Left half of the hard body inside a plush walking toy. It closes over the drive and carries two legs. Datum: parting plane x = 0; points are (y rearward, z above floor), in mm.
- Leg pivots (0, 78) and (105, 83). Leg hubs: bore 8.2 (at the rear an upright slot 8.2 wide), 8 thick, centred at x 33.5 and 37.5, each kept on by the flank cover and a 2.6 × 16 screw through it.
- Flank cover: 12 mm bosses at x 37.65 (front) and 41.65 (rear) prop the hubs' outer faces, and seat 1.2 deep on the pivots' 8 mm ends.
- Crank hub, 7 diameter, at (105, 98).
- Gearbox side at x 12.5; pegs 3 × 3 at (46, 91), (78, 107).
- Neck post 5.4 at (0, 123), ending at x 6.7.
- Right half: spigots 4.7 × 1.1 at (-2, 68), (64, 115.5), (102, 115.5), (107, 68); 2.3 × 8 screws hold there and in the neck post.
- Battery box 48 wide, y 20–96, through the belly; end lips 28 × 3, z 60.7–62.6.
- Board 44 × 34 × 1.2, centre y 56, underside z 65.5.
- Cord 2.3 at y 46, with a 5 × 4 ferrule crimped on inside the back; tail spindle 4.2 at y 123.
- Side link 1.2 thick at x 28.75, its middle at (57, 79.5) in mid stroke; tail rod 0.8 thick at x 15, along z 83.
- 30 N sideways on a paw, 77 below the rear pivot.
- 100,000 yearly.

The legs load this part hardest: 30 N × 77 mm puts 2.3 N m on the rear hip. The leg's hub props between the shoulder's edge, 7 mm from the axis, and the flank cover's boss, 6 mm from it. At worst that leaves the pivot a pull of 194 N and 194 N × 6 mm = 1.2 N m, or 27 MPa at its root, where ABS yields at about 40. Without the cover it would be 46 MPa, so the legs must not be loaded before the covers are screwed on. Each pivot is an 8 mm boss on a 14 mm shoulder, with a 0.5 mm root radius. Ribs behind the shoulders spread the couple into the wall, and one ties the rear hip to a screw boss.

Injection-moulded ABS forms pivots, peg sockets, board slot and lip slots in one shot, which 100,000 a year justifies. Nearly everything opens along x. Walls are 1.3 mm with 1° of draft, and most inside corners are rounded 0.6 mm.

The ends of the belly window and the cord and tail notches lean 3°, because there the two mould halves shut on each other. Four deep wells bring the screw heads to 2.4 mm from the parting, so short screws reach the right half. Sills 2 mm thick stiffen the shell along the belly window. A 28 × 31 mm opening lightens the flank.

CAD program (build123d, mm):

```python
"""Torso left. Drawn from the brief's origin, with X along the brief's y, Y along its z and Z along its x."""

import math
from functools import cache
from build123d import *

LEFT, RIGHT = 1, -1
HIP_Z = 78
CRANK, CRANK_THROW = (105, 98), 3
FRONT_HIP, REAR_HIP = (0, HIP_Z), (CRANK[0], CRANK[1] - 15)  # the legs swing 11.5 degrees each way
FRONT_TRACK, REAR_TRACK = 33.5, 37.5  # x of the legs
FRONT_LINK, REAR_LINK = (9, 91), (CRANK[0], 65)  # link pins, above the front hip and below the rear hip, on a leg that stands upright on the floor
NECK = (0, HIP_Z + 45)
NOD_ARM = 21.5
TAIL_Y, WAG_ARM, TAIL_ARM = 123, 40, 15  # wags the tail 20 degrees each way
CORD_D, CORD_Y = 2.3, 46  # the leash enters the back
PILOT = 1.85
CLEAR = 2.6
WELL = 4.9
HIP_PILOT = 2.1
HIP_CLEAR = 2.9
PLAY = 0.2  # end play and running clearance of what turns
WALL, DRAFT, PIN_DRAFT = 1.3, 1, 0.6
BLEND, SHUT_OFF = 0.6, 3  # inside corners are rounded with half the wall; the edges along which cavity and core shut on each other lean by this angle
FLANK, BELLY_Z, BACK_Z, TORSO_EDGE = 25, 59, 123, 8
TORSO = [(-13, BELLY_Z), (136, BELLY_Z), (136, BACK_Z), (40, BACK_Z), (18, 109), (-13, 109)]
TORSO_CORNER = 11
TORSO_SCREWS, TORSO_BOSS = [(-2, 68), (64, 115.5), (102, 115.5), (107, 68)], 7.8
WELL_FLOOR = {LEFT: 2.4, RIGHT: 7}
TURRET, TURRET_X, TURRET_TOP = 18, 10, 129.2
NECK_POST, NECK_BOSS, NECK_HUB, NECK_SPIGOT = 5.4, 9.4, 10, 1.5  # the right shell's post is the neck's pivot; a screw ties the left shell to it
PIVOT_D = 8
PIVOT_ROOT = 0.5
PIVOT_SPIGOT = 1.2
SHOULDER_D = 14
SHOULDER_FLOOR = 3.5
HIP_PLAY = 0.15
WINDOW, WINDOW_CORNER = [(62, 70), (90, 70), (90, 101), (62, 101)], 6  # lightens each flank under its cover
CRANK_BOSS = 10.4  # runs clear of the crank's hub, and bears it when a leg is forced
SPEAKER_AT, SPEAKER_D, SPEAKER_RIM, SOUND_HOLE = (24, 85), 28, 2.2, 2.4
ANCHOR_LONG = 4
RIB, SILL = 1.2, 2
HIP_RIB_X = 17.5  # each hip is tied to a screw boss, against a hand's 30 N on the paw
BOX_X = 12.5
BOX_SCREWS = [(38, CRANK[1] + 15), (84, CRANK[1] + 15), (96, NECK[1] - WAG_ARM)]
BOX_PEGS = [(46, CRANK[1] - 7), (78, CRANK[1] + 9)]
PEG_D = 3
BEARING_RIGHT_X = 13.5
CAM_WIDE = 1.5
CRANK_HUB = 7
CRANK_WEB = 3
LINK_PLAY = 0.3
SIDE_STRIP = 1.2
NECK_STRIP = 1.2
GUIDE_Y, GUIDE_LONG, GUIDE_WIDE = 57, 9, 1.6
LINK_PIN_NECK = (4.1, SIDE_STRIP + LINK_PLAY)
NOD_ROD_X, WAG_ROD_X = -(BEARING_RIGHT_X + PLAY + CAM_WIDE / 2), TAIL_ARM
LEG_HUB_HIGH = 4
LINK_SEAT_X = FRONT_TRACK - LEG_HUB_HIGH
CRANK_FACE = REAR_TRACK - LEG_HUB_HIGH - 2 * PLAY
SPINDLE_D = 4.2
SPINDLE_FOOT = 74
BAY_X = 24
BAY_Y = (20, 96)
BAY_Z = (46, 62.6)
BAY_CORNER = 1.5
LIP = 3
LIP_X = 14
BOARD, BOARD_Y, BOARD_Z, BOARD_THICK = (44, 34), 56, 65.5, 1.2
SPIGOT_D, SPIGOT_LONG = 4.7, 1.1  # the right half's screw bosses enter the left's
UP = (Align.CENTER, Align.CENTER, Align.MIN)
CUT = Mode.SUBTRACT
LINK_MIDDLE = (REAR_LINK[0], REAR_LINK[1] + CRANK_THROW)  # the rear link pin at half its lift


def rod(start, way, d, length):
    return Solid.make_cylinder(d / 2, length, Plane(start, z_dir=way))


def draw(sketch, z0, z1, draft=0, mode=Mode.ADD):
    """Extrudes a sketch from z0 to z1; with draft it narrows toward z1."""
    faces = [Pos(0, 0, z0) * (f if f.normal_at().Z * (z1 - z0) > 0 else -f) for f in sketch.faces()]
    extrude(faces, abs(z1 - z0), taper=draft, mode=mode)


def boss(places, d, z0, z1, draft=DRAFT, mode=Mode.ADD):
    """Round posts of diameter d at z0; with draft they narrow toward z1."""
    long = abs(z1 - z0)
    for x, y in places:
        foot = Plane((x, y, z0), z_dir=(0, 0, z1 - z0))
        add(Solid.make_cone(d / 2, d / 2 - long * math.tan(math.radians(draft)), long, foot) if draft else Solid.make_cylinder(d / 2, long, foot), mode=mode)


def hole(places, d, z0, z1, draft=0):
    boss(places, d, z0, z1, draft, CUT)


def rib(x0, x1, y0, y1, z0, z1, draft=0.6, mode=Mode.ADD):
    """A block of the given size at z1, which widens toward its root at z0."""
    root = 2 * abs(z1 - z0) * math.tan(math.radians(draft))
    with BuildSketch() as foot:
        with Locations(((x0 + x1) / 2, (y0 + y1) / 2)):
            Rectangle(abs(x1 - x0) + root, abs(y1 - y0) + root)
    draw(foot.sketch, z0, z1, draft, mode)


def inside_corners(part):
    """The edges along which two faces meet in a sharp inside corner."""
    sides = {}
    for face in part.faces():
        for edge in face.edges():
            sides.setdefault(edge, []).append((edge, face))
    sharp = lambda a, b: a[1].normal_at(a[0] @ 0.5).cross(b[1].normal_at(a[0] @ 0.5)).dot(a[0] % 0.5) < -0.3
    return ShapeList(edge for edge, pair in sides.items() if len(pair) == 2 and sharp(*pair))


def leaning(point, outward, side=LEFT):
    """A plane through a point, which faces outward and leans in toward that side by the angle of a shut-off."""
    return Plane(point, z_dir=(*outward, side * math.tan(math.radians(SHUT_OFF))))


def rounded(corners, radii, inset=0):
    """A polygon with rounded corners, set in all round."""
    with BuildSketch() as plan:
        with BuildLine():
            FilletPolyline(*corners, radius=radii, close=True)
        make_face()
        if inset:
            offset(amount=-inset)
    return plan.sketch


def tub(plan, z0, z1, edge, angle=DRAFT):
    """A drafted body on a plan, with its far edge rounded."""
    with BuildPart() as body:
        draw(plan, z0, z1)
        draft(body.faces().sort_by(Axis.Z)[1:-1], Plane((0, 0, z0), z_dir=(0, 0, z1 - z0)), angle)
        fillet(body.faces().sort_by(Axis.Z)[-1 if z1 > z0 else 0].edges(), edge)
    return body.part


def bar(a, b, wide):
    """A round-ended strip from centre to centre."""
    with BuildSketch() as strip:
        middle = (Vector(a) + Vector(b)) / 2
        SlotCenterPoint(middle, b, wide)
    return strip.sketch


def taper(long):
    """How much a core pin's diameter changes over this length."""
    return 2 * long * math.tan(math.radians(PIN_DRAFT))


@cache
def torso_body(inset):
    return tub(rounded(TORSO, TORSO_CORNER, inset), 0, FLANK - inset, TORSO_EDGE - inset)


def turret(inset):
    """The tower under the head that carries the neck's pivot; it is open to the torso, and at its top, which leans for the mould's shut-off."""
    with BuildPart() as post:
        rib(NECK[0] - TURRET / 2 + inset, NECK[0] + TURRET / 2 - inset, TORSO[-1][1] - 4 - inset, TURRET_TOP + 2, 0, TURRET_X - inset, DRAFT)
        split(bisect_by=leaning((NECK[0], TURRET_TOP, 0), (0, 1)), keep=Keep.BOTTOM)
    return post.part


def bay_window():
    """Where the battery box passes through the belly. Its ends locate the box at the corners, and lean from there for the mould's shut-off."""
    corner = BAY_X - BAY_CORNER
    with BuildPart() as window:
        rib(BAY_Y[0] - LIP, BAY_Y[1] + LIP, BELLY_Z - 3, BAY_Z[1] + 0.2, 0, BAY_X)
        for point, outward in (((BAY_Y[0] - 0.05, BELLY_Z, corner), (-1, 0)), ((BAY_Y[1] + 0.05, BELLY_Z, corner), (1, 0)), ((0, BELLY_Z - 0.5, corner), (0, -1))):
            split(bisect_by=leaning(point, outward), keep=Keep.BOTTOM)
    return window.part


def back_notch(y, d, low):
    """Where the cord or the tail's spindle passes the back. Outside the wall its end leans, for the mould's shut-off."""
    return rod((y, low, 0), (0, 1, 0), d, BACK_Z + 1 - low).split(leaning((y, BACK_Z + 0.4, 0), (0, 1)), Keep.BOTTOM)


ANCHOR_Z = BACK_Z - WALL - ANCHOR_LONG - 0.1  # the floor of the cord anchor's pocket
BACK_NOTCHES = [(TAIL_Y, SPINDLE_D + 0.25, SPINDLE_FOOT - 1), (CORD_Y, CORD_D + 0.3, ANCHOR_Z - 3)]


def hip_face(rear):
    """x of the shoulder that a leg runs against."""
    return (REAR_TRACK if rear else FRONT_TRACK) - LEG_HUB_HIGH - HIP_PLAY


def hip_top(rear):
    """x of the flank cover's boss, which the leg's other face runs against."""
    return hip_face(rear) + 2 * (LEG_HUB_HIGH + HIP_PLAY)


def hip_core(rear):
    """How far a hip's shoulder is cored from inside."""
    return hip_face(rear) - SHOULDER_FLOOR


def guide(z, x0, x1):
    """A rib across the middle of a link or rod, which keeps it from buckling."""
    draw(bar((GUIDE_Y, z - GUIDE_LONG / 2), (GUIDE_Y, z + GUIDE_LONG / 2), GUIDE_WIDE), x0, x1, DRAFT)


LINK_X, LINK_Z = LINK_SEAT_X - LINK_PIN_NECK[1] / 2, (FRONT_LINK[1] + LINK_MIDDLE[1]) / 2
NOD_ROD_Z = (NECK[1] - NOD_ARM + CRANK[1]) / 2
CRANK_BOSS_X = CRANK_FACE - CRANK_WEB - 2 * PLAY
side = LEFT

floor, root = FLANK - WALL, FLANK - WALL / 2
board = (BOARD_Y - BOARD[1] / 2 - 0.25, BOARD_Y + BOARD[1] / 2 + 0.25, BOARD_Z - 0.05, BOARD_Z + BOARD_THICK + 0.25)
hips, anchor, cheek = (FRONT_HIP, REAR_HIP), ANCHOR_Z, NECK_HUB / 2 + PLAY
with BuildPart() as fittings:
    boss(TORSO_SCREWS, TORSO_BOSS, root, 0)
    boss(BOX_PEGS, PEG_D + 3, root, BOX_X + 0.05)
    rib(board[0] - RIB, board[1] + RIB, board[2] - RIB, board[3] + RIB, root, BOARD[0] / 2 - 1.5)
    rib(TAIL_Y - 5, TORSO[1][0], SPINDLE_FOOT, SPINDLE_FOOT + RIB, root, 0)  # lower bearing of the tail
    rib(CORD_Y - 4.5, CORD_Y + 4.5, anchor - RIB, anchor, root, 0)  # a pocket for the cord's anchor
    for way in (1, -1):
        rib(CORD_Y + way * (4.5 - RIB), CORD_Y + way * 4.5, anchor - RIB / 2, BACK_Z, root, 0)
    for y, z in hips:  # stiffen the hips
        boss([(y, z)], SHOULDER_D, root, HIP_RIB_X)
        rib(y - WALL / 2, y + WALL / 2, z, TORSO[-1][1] if y < CRANK[0] else CRANK[1] - CRANK_BOSS / 2, root, HIP_RIB_X + 1.5)
    draw(bar(REAR_HIP, TORSO_SCREWS[-1], 3 * RIB), root, HIP_RIB_X, PIN_DRAFT)  # ties the rear hip to a screw boss; the front hip touches its own
    for start, end in ((BAY_Y[0] - 4 * LIP, board[0] - RIB / 2), (board[1] + RIB / 2, BAY_Y[1] + LIP)):  # a sill stiffens the belly window
        rib(start, end, BAY_Z[1] + 0.2, BAY_Z[1] + 0.2 + SILL, root, HIP_RIB_X)
    if side == LEFT:
        boss(BOX_SCREWS[2:], 4, root, WAG_ROD_X + 0.8)  # guides the tail rod
        draw(bar(BOX_SCREWS[2], REAR_HIP, 3), root, HIP_RIB_X, PIN_DRAFT)
    else:
        seat = SPEAKER_D + 2 * BLEND + PLAY  # its rounded corner centres the speaker, and the gap above takes the glue
        boss([SPEAKER_AT], seat + 2 * RIB, root, floor - SPEAKER_RIM - 0.8)
        hole([SPEAKER_AT], seat, floor - SPEAKER_RIM - 1, floor, 1)
        guide(NOD_ROD_Z, root, NECK_STRIP / 2 + LINK_PLAY - NOD_ROD_X)
    add(torso_body(WALL / 2), mode=Mode.INTERSECT)
with BuildPart() as slots:
    rib(board[0] - RIB, board[1] + RIB, BAY_Z[1], board[2], root, BOARD[0] / 2 - 1.5)  # carries the sill on under the board
    for y, way in ((BAY_Y[0], -1), (BAY_Y[1], 1)):  # for the battery box's lips
        rib(y + way * 1.5, y + way * (LIP + 1.8), BAY_Z[1] + 0.2, BAY_Z[1] + 0.2 + RIB, root, 0)
        rib(y + way * 0.9, y + way * (LIP + 1), BELLY_Z + 1, BAY_Z[1] + 0.6, root, LIP_X + 0.15)
    add(torso_body(WALL / 2), mode=Mode.INTERSECT)
with BuildPart() as shell:
    add(torso_body(0))
    add(turret(0))
    rib(NECK[0] - TURRET / 2 - RIB, NECK[0] + TURRET / 2 + 2 * RIB, TORSO[-1][1] - 6, TORSO[-1][1] + 3, 0, TURRET_X + RIB, DRAFT)  # its plinth
    add(torso_body(WALL), mode=CUT)
    add(turret(WALL), mode=CUT)
    add(fittings.part)
    boss([NECK], NECK_BOSS, TURRET_X - 1, cheek)
    for rear, hip in enumerate(hips):
        boss([hip], SHOULDER_D, root, hip_face(rear))
        hole([hip], SHOULDER_D - 4, HIP_RIB_X, hip_core(rear), DRAFT)
    boss([CRANK], CRANK_BOSS, root, CRANK_BOSS_X)
    guide(LINK_Z, root, LINK_X - SIDE_STRIP / 2 - LINK_PLAY)
    crease = lambda at: at.Z < floor - 2 and any(math.dist((at.X, at.Y), hip) < SHOULDER_D - 1 for hip in hips)  # between a hip's boss and its ribs
    fillet([edge for edge in inside_corners(shell.part) if not crease(edge @ 0.5)], BLEND)
    add(slots.part)
    hole(BOX_PEGS, PEG_D + 0.2, BOX_X, floor, 0.6)
    rib(*board, 0, BOARD[0] / 2 + 0.2, 0, CUT)
    if side == RIGHT:
        boss(TORSO_SCREWS, SPIGOT_D, 0, -SPIGOT_LONG, 5)
        boss([NECK], NECK_POST, cheek, -cheek - NECK_SPIGOT, PIN_DRAFT)
        chamfer(shell.edges().filter_by_position(Axis.Z, -TURRET_X, -cheek), 0.3)
        hole([NECK], PILOT, -cheek - NECK_SPIGOT, 0, PIN_DRAFT)
    else:
        hole([NECK], NECK_POST - taper(2 * cheek) + 0.15, cheek, cheek + NECK_SPIGOT, PIN_DRAFT)
        hole([NECK], CLEAR, cheek, TURRET_X)
        hole(TORSO_SCREWS, SPIGOT_D + 0.15, 0, SPIGOT_LONG, 5)
    for rear, hip in enumerate(hips):
        face, top = hip_face(rear), hip_top(rear) + PIVOT_SPIGOT
        circles = lambda x: shell.edges().filter_by(GeomType.CIRCLE).filter_by_position(Axis.Z, x - 0.01, x + 0.01).sort_by(SortBy.RADIUS)
        boss([hip], PIVOT_D, face, top, PIN_DRAFT)
        fillet(circles(face)[0], PIVOT_ROOT)
        chamfer(circles(top), 0.3)
        hole([hip], HIP_CLEAR + 0.5, top, face + SHOULDER_FLOOR, PIN_DRAFT)
        hole([hip], HIP_PILOT, face + SHOULDER_FLOOR, floor - 1, PIN_DRAFT)
    hole([CRANK], CRANK_HUB + 2 * PLAY, CRANK_BOSS_X, floor - 1, PIN_DRAFT)
    hole(TORSO_SCREWS, WELL + 0.6, FLANK + 0.5, WELL_FLOOR[side], 0.7)
    hole(TORSO_SCREWS, PILOT if side == RIGHT else CLEAR, -SPIGOT_LONG, 9, PIN_DRAFT if side == RIGHT else 0)
    add(bay_window(), mode=CUT)
    draw(rounded(WINDOW, WINDOW_CORNER), floor - 1, FLANK + 1, mode=CUT)
    add([back_notch(*notch) for notch in BACK_NOTCHES], mode=CUT)
    if side == RIGHT:
        with Locations((*SPEAKER_AT, floor - 0.5)):
            Cylinder(SOUND_HOLE / 2, WALL + 1, align=UP, mode=CUT)
            with PolarLocations(SPEAKER_D / 4, 8):
                Cylinder(SOUND_HOLE / 2, WALL + 1, align=UP, mode=CUT)
        mirror(about=Plane.XY, mode=Mode.REPLACE)

result = shell.part
```
